- Body of a line-following robot; 300 a year. Indoors; desk falls. Pupils assemble it.
- Datum: paper, midway between axles; x forward, y left, z up; mm.
- Gearmotors 12x10x24, round-sided: axes z 7.5; faces (x 8, y −14.8) and (x −8, y 14.8), shafts Ø3x10 outward, bosses Ø3.9. One M1.6x4 countersunk screw each, 3.6 inboard, 3 below axis.
- Wheels Ø15, inner faces y ±20.6. Driven hubs Ø5.2 reach y ±16.3.
- Idler screws M2x8: (8, left), (−8, right); under heads y ±23.6.
- Cell on motors: x −12.1 to 12.9, y ±17, z 12.9 to 16.9.
- Board: x −12.4 to 23.4, y ±18, z 19.3 to 20.9; left notch x 3.7 to 5.9, 1 deep, R0.5.
- Downward sensors: x 18.8, y 0 and ±11.5; need shade.
- USB plug 12.35x6.5 from rear, y 12.2, z 22.5; pushes 20 N.
- Lead pairs pass both sides near x 0; cell plug right, x −10.1.

Motors, board and idlers clip or screw into this piece, so it is one tub, printed in PETG with its floor on the bed. It is solid because the idler screws form threads in it: pilots of 1.7 mm, 4.8 mm deep, with flat floors that stop the screw tips.

Each motor drops into a seat 12.2 mm wide. A horizontal finger, 2.2 mm thick, closes over the can; the floor is slit beside it so that it bends along its layers. Slots 4.2 mm wide let the shafts enter high and drop to axle height. The wall is 1.2 mm thick under the motor screws.

The side walls are 2 mm thick. The right one has a fixed lip for the board, and the left one springs 0.4 mm as the board snaps in. A key enters the board's notch and takes the USB push, at up to 31 MPa, which needs a test.

The nose forms three light shafts with 6 x 9.4 mm openings. The rear wall is scooped out and its left corner notched, which leaves room for the USB plug, and a window in each side wall passes the leads.

The model, in CadQuery:

```python
"""Chassis."""

import math
import cadquery as cq

WHEEL_D = 15
WHEEL_T = 2.6
AXLE_X, AXLE_Z = 8, WHEEL_D / 2
WHEEL_Y = 20.6  # inner face
HUB_D, HUB_PLAY = 5.2, 0.3  # a driven wheel's hub runs in a recess of the wall and seats on the end of the shaft's flat
IDLER_END_PLAY = 0.4
AXLE_SCREW_L = 8
AXLE_HEAD_Y = WHEEL_Y + WHEEL_T + IDLER_END_PLAY
LEAD_IN = 0.3
PLAY = 0.2  # round the board, and across a motor's seat
MOTOR_W = 12
MOTOR_H = 10
MOTOR_L = 24
FLAT_FROM = 1.5
BOSS_D = 3.9
PILLARS = ((3.6, 3), (-3.6, -3))
GEAR_SCREW_D = 1.6
GEAR_HEAD_D = 2.6
CAP_T = 1.2
MOTOR_Y = 14.8  # gearbox face
BOARD_REAR = -12.4
BOARD_HALF = 18
BOARD_T = 1.6
BOARD_R = 1
BOARD_Z = 19.3
BOARD_TOP = BOARD_Z + BOARD_T
KEY_X = (3.9, 5.7)  # a key under the left lip, nearly in line with the USB plug, takes its push
SENSOR_X, SENSOR_PITCH = 18.8, 11.5  # the outer sensors straddle a line of 18 to 22
USB_AT = (-9.6, 12.2, -90)
SENSORS_AT = [(SENSOR_X, k * SENSOR_PITCH, 90) for k in (1, 0, -1)]
USB_H = 3.26
USB_L = 7.3
USB_PLUG, USB_PLUG_GAP = (12.35, 6.5), 0.45  # the largest overmould that USB Type-C allows, and its gap to the mouth
MOTOR_TOP = AXLE_Z + MOTOR_H / 2
FLOOR_T, WALL, FOOT_CHAMFER = 0.8, 2, 0.8
FLOOR_Z = AXLE_Z - MOTOR_H / 2
BED_Z = FLOOR_Z - FLOOR_T
WALL_TOP = BOARD_TOP + 1.2
INNER_Y = BOARD_HALF + PLAY
TUB_REAR, TUB_FRONT, TUB_HALF, REAR_R = -15.3, 15, INNER_Y + WALL, 4
SEAT_X = AXLE_X + (MOTOR_W + PLAY) / 2
SPINE_X = 2 * AXLE_X - SEAT_X
REAR_BAY_Y = 16.1  # the rear motor's room between the corners
NOSE_FRONT, NOSE_TOP, NOSE_R, NOSE_WALL, NOSE_CHAMFER = 23.7, 18.9, 1, 1.4, 0.3
BAFFLE_TOP, BAFFLE_T, APERTURE = 17.7, 1.2, (6, 9.4)
SCOOP_HALF, SCOOP_Z, SCOOP_R = 16.9, 10.9, 8.5
WINDOW_W, WINDOW_Z, WINDOW_R = 6, (14.7, 18.7), 0.8
SLOT_W, SLOT_RISE = BOSS_D + LEAD_IN, 7.2
NOTCH_X, NOTCH_Z = (-12.6, -7.7), BOARD_TOP - 0.4
RIGHT_LIP_X, RIGHT_LIP_Y, LEFT_LIP_X, LEFT_LIP_Y = (1.5, 7.3), 17.1, (1.8, 7.8), 17.4
LEFT_LIP_Z, LIP_RAMP = BOARD_TOP + 0.5, 0.5  # the lip's crest, and the width of the ramp above it
LEDGE_Y, LEDGE_FRONT, REST_Y = 17.2, -9.5, (15.2, 17)
SPINE_Y, FINGER_T, FINGER_TOP, BARB, BARB_L, SLIT = 12.4, 2.2, 11.1, 0.65, 3, 0.5
TAIL_RIB_H, TAIL_RIB_LEAN = 2, 0.5
IDLER_BOSS_W, IDLER_BOSS_Y, IDLER_PILOT = 4.2, 13.6, 1.7
THRUST_D, THRUST_H = 6, 0.2
SCREW_LAND, SCREW_WELL_D = FLAT_FROM - HUB_PLAY, 3.4  # wall under the motor screw's head, and a well for the 3 mm blade of a PH0 driver


def block(x, y, z):
    """A box between two values on each axis."""
    return (
        cq.Workplane()
        .box(abs(x[1] - x[0]), abs(y[1] - y[0]), abs(z[1] - z[0]), centered=False)
        .translate((min(x), min(y), min(z)))
    )


def prism(plane, corners, span):
    """A polygon on a plane, drawn out between two offsets from it."""
    return (
        cq.Workplane(plane)
        .workplane(offset=min(span))
        .polyline(corners)
        .close()
        .extrude(abs(span[1] - span[0]))
    )


def both(half):
    return -half, half


def seat(side, offset=0):
    """The frame of a gearmotor: side -1 is the front one, with its shaft to the right; +1 the rear one."""
    return axle(-side * AXLE_X, side, MOTOR_Y + offset)


def axle(x, side, y):
    """A frame on an axle, y from the middle, with z pointing outward."""
    return cq.Workplane(cq.Plane(origin=(x, side * y, AXLE_Z), xDir=(-side, 0, 0), normal=(0, side, 0)))


nose = (
    block((0, NOSE_FRONT), both(BOARD_HALF), (BED_Z, NOSE_TOP))
    .edges("|Z").fillet(NOSE_R)
    .faces("<Z").edges().chamfer(FOOT_CHAMFER)
    .faces(">Z").edges().chamfer(NOSE_CHAMFER)
)

chassis = (
    block((TUB_REAR, TUB_FRONT), both(TUB_HALF), (BED_Z, WALL_TOP))
    .edges("|Z and <X").fillet(REAR_R)
    .edges("|Z and >X").fillet(WALL)
    .faces("<Z").edges().chamfer(FOOT_CHAMFER)
    .union(nose)
)

# Motor bay, and the board's room above the nose; the rear corners curl round the board
bay = (
    block((BOARD_REAR - PLAY, SEAT_X), both(INNER_Y), (FLOOR_Z, FLOOR_Z + WALL_TOP))
    .edges("|Z and <X").fillet(BOARD_R)
    .union(block(both(SEAT_X), both(REAR_BAY_Y), (FLOOR_Z, FLOOR_Z + WALL_TOP)))
)
chassis = chassis.cut(bay)
chassis = chassis.cut(block((0, NOSE_FRONT), both(INNER_Y), (NOSE_TOP, WALL_TOP)))

# Scoop in the rear wall
chassis = chassis.cut(
    block((TUB_REAR, BOARD_REAR - PLAY), both(SCOOP_HALF), (SCOOP_Z, SCOOP_Z + 2 * WALL_TOP))
    .edges("|X").fillet(SCOOP_R)
)

# Three light shafts that shade the line sensors
shaft_x, shaft_y = (SEAT_X + NOSE_WALL, NOSE_FRONT - NOSE_WALL), BOARD_HALF - NOSE_WALL
chassis = chassis.cut(block(shaft_x, both(shaft_y), (FLOOR_Z, NOSE_TOP)))
chassis = chassis.cut(block((SEAT_X, shaft_x[0]), both(REST_Y[0]), (BAFFLE_TOP, NOSE_TOP)))
chassis = chassis.cut(block(shaft_x, both(REST_Y[1]), (BAFFLE_TOP, NOSE_TOP)))  # room for the board's outer capacitors
for y in both(SENSOR_PITCH / 2):
    chassis = chassis.union(block(shaft_x, (y - BAFFLE_T / 2, y + BAFFLE_T / 2), (FLOOR_Z, BAFFLE_TOP)))
chassis = chassis.cut(
    cq.Workplane("XY", origin=(0, 0, BED_Z))
    .pushPoints([at[:2] for at in SENSORS_AT])
    .rect(*APERTURE)
    .extrude(FLOOR_T)
    .edges("|Z").fillet(NOSE_R)
)

# The floor is slit, so that the snap fingers bend along their layers
chassis = chassis.cut(block(both(SPINE_X + SLIT), both(SPINE_Y), (BED_Z, FLOOR_Z)))

for side in (-1, 1):
    motor_x, wall = -side * AXLE_X, (side * INNER_Y, side * TUB_HALF)
    # A thrust pad keeps the idler's rim off the wall
    chassis = chassis.union(axle(-motor_x, side, TUB_HALF).circle(THRUST_D / 2).extrude(THRUST_H))
    # N20 seat, 12.2 wide: a pad for the gearbox face, a spine beside it and a saddle under the can
    chassis = chassis.union(block((-side * SPINE_X, -side * SEAT_X), (side * MOTOR_Y, wall[0]), (FLOOR_Z, MOTOR_TOP)))
    chassis = chassis.union(block(both(SPINE_X), (side * SPINE_Y, wall[0]), (FLOOR_Z, AXLE_Z)))
    can = seat(side, CAP_T - MOTOR_L).circle((MOTOR_W + PLAY) / 2).extrude(WALL)
    saddle = (
        seat(side, CAP_T - MOTOR_L)
        .moveTo(SLIT / 2, -MOTOR_H * 3 / 8)
        .rect(MOTOR_W + PLAY - SLIT, MOTOR_H / 4)
        .extrude(WALL)
        .cut(can)
    )
    chassis = chassis.union(saddle)
    # Snap finger, whose barb closes over the round of the can
    tip = AXLE_X - MOTOR_W / 2 + BARB
    catch = AXLE_Z + math.sqrt((MOTOR_W / 2) ** 2 - (MOTOR_W / 2 - BARB) ** 2) + 0.05
    finger = (-side * (SPINE_X - FINGER_T), -side * SPINE_X)
    chassis = chassis.union(block(finger, (side * SPINE_Y, side * SLIT / 2), (BED_Z, FINGER_TOP)))
    chassis = chassis.union(block(finger, (side * SPINE_Y, wall[0]), (FLOOR_Z, FINGER_TOP)))
    chassis = chassis.cut(prism("XZ", [(finger[1], FINGER_TOP), (finger[1] + side * LEAD_IN, FINGER_TOP), (finger[1], FINGER_TOP - LEAD_IN)], (-side * (SLIT / 2 + BARB_L), -side * MOTOR_Y)))
    chassis = chassis.union(prism("XZ", [(finger[1], catch - 1.2), (-side * tip, catch), (finger[1], FINGER_TOP)], (-side * SLIT / 2, -side * (SLIT / 2 + BARB_L))))
    # Slot in which the shaft comes through the wall and drops to its place
    chassis = chassis.cut(
        seat(side)
        .moveTo(0, SLOT_RISE / 2)
        .slot2D(SLOT_RISE + SLOT_W, SLOT_W, 90)
        .extrude(WHEEL_Y - MOTOR_Y)
    )
    # Recess for the wheel's hub, which runs out into the well of the gearbox's lower screw
    screw_x, screw_y = PILLARS[1]
    chassis = chassis.cut(seat(side, SCREW_LAND).circle(HUB_D / 2 + HUB_PLAY).extrude(WHEEL_Y - MOTOR_Y))
    chassis = chassis.cut(
        seat(side, SCREW_LAND)
        .moveTo(screw_x / 2, screw_y / 2)
        .slot2D(math.hypot(screw_x, screw_y) + SCREW_WELL_D, SCREW_WELL_D, math.degrees(math.atan2(screw_y, screw_x)))
        .extrude(WHEEL_Y - MOTOR_Y)
    )
    chassis = (
        chassis.copyWorkplane(seat(side, SCREW_LAND))
        .moveTo(screw_x, screw_y)
        .cskHole(GEAR_SCREW_D + 0.1, GEAR_HEAD_D, 90, SCREW_LAND)
    )
    # Idler's boss, whose foot runs on as a rib that backs the other motor's end cap
    tail, rib, high = MOTOR_L - MOTOR_Y + PLAY, FLOOR_Z + TAIL_RIB_H, AXLE_Z + IDLER_BOSS_W / 2
    profile = [(INNER_Y, FLOOR_Z), (tail, FLOOR_Z), (tail + TAIL_RIB_LEAN, rib), (IDLER_BOSS_Y, rib), (IDLER_BOSS_Y, high), (INNER_Y, high)]
    chassis = chassis.union(prism("YZ", [(side * y, z) for y, z in profile], [x - motor_x for x in both(IDLER_BOSS_W / 2)]))
    # The M2 screw forms its thread and is tightened on the pilot's flat floor, which sets the idler's end play
    chassis = (
        chassis.copyWorkplane(axle(-motor_x, side, TUB_HALF + THRUST_H))
        .moveTo(0, 0)
        .cskHole(IDLER_PILOT, IDLER_PILOT + 2 * LEAD_IN, 90, TUB_HALF + THRUST_H - AXLE_HEAD_Y + AXLE_SCREW_L)
    )
    # Window for the leads; a groove inside the wall leads the motor's pair down past the cell
    chassis = chassis.cut(block(both(WINDOW_W / 2), wall, WINDOW_Z).edges("|Y").fillet(WINDOW_R))
    chassis = chassis.cut(prism("YZ", [(wall[0], FINGER_TOP), (side * (INNER_Y + WALL / 2), MOTOR_TOP), (side * (INNER_Y + WALL / 2), WINDOW_Z[0] + WINDOW_R), (wall[0], WINDOW_Z[0] + WINDOW_R)], both(WINDOW_W / 2)))
    # The board lies on a ledge in the rear corner and on a pad on the nose's rear wall
    chassis = chassis.union(prism("YZ", [(wall[0], BOARD_Z), (side * LEDGE_Y, BOARD_Z), (side * LEDGE_Y, NOSE_TOP), (wall[0], NOSE_TOP - INNER_Y + LEDGE_Y)], (BOARD_REAR - PLAY, LEDGE_FRONT)))
    chassis = chassis.union(block((SEAT_X, shaft_x[0]), [side * y for y in REST_Y], (NOSE_TOP, BOARD_Z)))

# Lips over the board: its right edge is tucked under the one, its left edge snaps past the other
chassis = chassis.union(prism("YZ", [(-INNER_Y, BOARD_TOP), (-RIGHT_LIP_Y, WALL_TOP - LEAD_IN), (-RIGHT_LIP_Y, WALL_TOP), (-INNER_Y, WALL_TOP)], RIGHT_LIP_X))
chassis = chassis.union(prism("YZ", [(INNER_Y, BOARD_TOP), (LEFT_LIP_Y, LEFT_LIP_Z), (LEFT_LIP_Y + LIP_RAMP, WALL_TOP), (INNER_Y, WALL_TOP)], LEFT_LIP_X))
for x, way in zip(LEFT_LIP_X, (1, -1)):
    chassis = chassis.cut(prism("XY", [(x, INNER_Y), (x, LEFT_LIP_Y), (x + way * 0.6, LEFT_LIP_Y)], (BOARD_TOP, WALL_TOP)))
# Key for the notch in the board's left edge
chassis = chassis.union(prism("YZ", [(INNER_Y, BOARD_Z - INNER_Y + LEFT_LIP_Y), (LEFT_LIP_Y, BOARD_Z), (LEFT_LIP_Y, LEFT_LIP_Z), (INNER_Y, LEFT_LIP_Z)], KEY_X))

# Notch for the cell's plug, and room for the overmould of a USB Type-C plug
chassis = chassis.cut(block(NOTCH_X, (-TUB_HALF, -SCOOP_HALF), (NOTCH_Z, WALL_TOP)))
chassis = chassis.cut(
    cq.Workplane()
    .box(USB_PLUG[0] + 2 * PLAY, USB_L, USB_PLUG[1] + 2 * PLAY)
    .translate((0, PLAY - USB_L - USB_PLUG_GAP, USB_H / 2))
    .rotate((0, 0, 0), (0, 0, 1), USB_AT[2])
    .translate((USB_AT[0], USB_AT[1], BOARD_TOP))
)

result = chassis
```
